A hard guard covers the outer half of the upper arm and carries the arm's linkage. Two straps, side by side, hold it on; you are designing that strap.

The sleeved arm is 103 mm across. The guard has a bar near its front edge and another near its rear edge, 204° apart measured round the inner side of the arm. Each bar is 8 mm wide and 3 mm thick with rounded edges, stands 1.9 mm off the sleeve, and leaves 27 mm between its posts. The two straps' centres are 32 mm apart.

The wearer tightens it by hand, up to 50 N, and must be able to undo it without tools. Arm girths vary a little. Twenty a year.

The bars set the section: 25 mm wide passes the 27 mm opening, and 1.5 mm thick slips through the 1.9 mm gap. Neighbouring straps then stay 7 mm apart.

Hook-and-loop tape that grips itself with either face needs no buckle. It runs round the inner side of the arm and doubles back round both bars, so tightening pulls the guard squarely onto the arm. One end has a short lap of 35°, about 33 mm, which stays closed. The other laps 60°, about 56 mm, and is the end the wearer opens; its length takes up differences in girth.

Doubled round a bar, each leg carries half the pull, so the short lap sees 25/(33 × 25) = 0.03 MPa in shear. That is light for such tape, but the grip after many openings should be tested. The strap is a plain strip about 343 mm long, cut on the laser: 186 mm between the bars, 67 mm round them and down to the laps, and 89 mm in the laps.

The model, in build123d:

```python
"""Arm strap."""

import math
from build123d import *

STRAP_T = 1.5
LOOP_BAR = (8, 3)
LOOP_PLAY = 0.3
LAP_GAP = 0.1
SLEEVE_R = 51.5
ARM_STRAP_W = 25
ARM_LOOPS = (-12, 192)
Z = Vector(0, 0, 1)


def polar(radius, degrees):
    return radius * math.cos(math.radians(degrees)), radius * math.sin(math.radians(degrees))


def strap_strip(thickness, circles, first=0, last=0):
    """A strap that is led round circles (x, y, radius): to the left, or to the right if the radius is negative.
    It lies so many degrees on the first and the last; a radius of 0 is a plain end."""
    faces = [(Vector(x, y), r + thickness * (r > 0)) for x, y, r in circles]
    runs = [(math.degrees(math.atan2((b - a).Y, (b - a).X) + math.asin((ra - rb) / (b - a).length)), math.sqrt((b - a).length ** 2 - (ra - rb) ** 2))
            for (a, ra), (b, rb) in zip(faces, faces[1:])]
    headings = [runs[0][0] - math.copysign(first, circles[0][2]), *(heading for heading, _ in runs), runs[-1][0] + math.copysign(last, circles[-1][2])]
    moves = []
    for k, (_, _, r) in enumerate(circles):
        turn = headings[k + 1] - headings[k]
        moves += [(abs(r), turn % math.copysign(360, r))] * (r != 0) + [length for _, length in runs[k:k + 1]]
    start = faces[0][0] + Vector(polar(faces[0][1], headings[0] - 90))
    return (start.X, start.Y), headings[0], thickness, moves


def loop_bar(radius, angle, way):
    """The two rounded edges (x, y) of a shell's bar: the one at that angle, round which the strap turns, and the one that lies back along the strap."""
    reach = radius + STRAP_T + LOOP_BAR[1] / 2 + LOOP_PLAY + LAP_GAP
    return polar(reach, angle), polar(reach, angle + way * math.degrees((LOOP_BAR[0] - LOOP_BAR[1]) / reach))


def looped_strip(radius, loops, short, lap, bulge=None):
    """A strap between two bars of a shell. It doubles back round both: for a short lap at the first, which stays closed, and a long one at the second, which the wearer opens.
    bulge: how far, and toward how many degrees, the shell is shifted at the first bar; this strap has none."""
    turn, over = -LOOP_BAR[1] / 2 - LOOP_PLAY, -radius - STRAP_T - LAP_GAP
    centres = [polar(*bulge), (0, 0)] if bulge else [(0, 0)]
    edges = [[(x + dx, y + dy, turn) for x, y in loop_bar(radius, angle, way)] for angle, way, (dx, dy) in zip(loops, (1, -1), (centres[0], centres[-1]))]
    return strap_strip(STRAP_T, [(*centres[0], over), *edges[0][::-1], *[(*centre, radius) for centre in centres], *edges[1], (*centres[-1], over)], short, lap)


ARM_STRAP_STRIP = looped_strip(SLEEVE_R, ARM_LOOPS, 35, 60)


def prism(face, z0, z1, plane=Plane.XY, mode=Mode.ADD):
    """Extrudes a sketch between two heights above a plane."""
    extrude(plane.offset(z0).location * face, z1 - z0, plane.z_dir, mode=mode)


def strip_edges(strip, offset=0):
    """The lines and arcs of a bent strip's face, or of a layer beside it."""
    start, heading, thickness, moves = strip
    point, along, edges = Vector(start), Vector(polar(1, heading)), []
    for move in moves:
        left = Z.cross(along)
        if isinstance(move, tuple):
            radius, degrees = move
            centre = point + left * math.copysign(radius + abs(thickness) * (degrees * thickness > 0), degrees)
            edges.append(Edge.make_three_point_arc(*[centre + (point + left * offset - centre).rotate(Axis.Z, degrees * k) for k in (0, 0.5, 1)]))
            point, along = centre + (point - centre).rotate(Axis.Z, degrees), along.rotate(Axis.Z, degrees)
        else:
            edges.append(Edge.make_line(point + left * offset, point + left * offset + along * move))
            point += along * move
    return edges


def bent(strip, width):
    """Extrudes a bent strip to its width, which lies evenly about z = 0."""
    near, far = strip_edges(strip), strip_edges(strip, strip[2])
    ends = [Edge.make_line(near[0] @ 0, far[0] @ 0), Edge.make_line(near[-1] @ 1, far[-1] @ 1)]
    prism(Face(Wire(near + far + ends)), -width / 2, width / 2)


strip = ARM_STRAP_STRIP
width = ARM_STRAP_W

with BuildPart() as strap:
    bent(strip, width)

result = strap.part
```
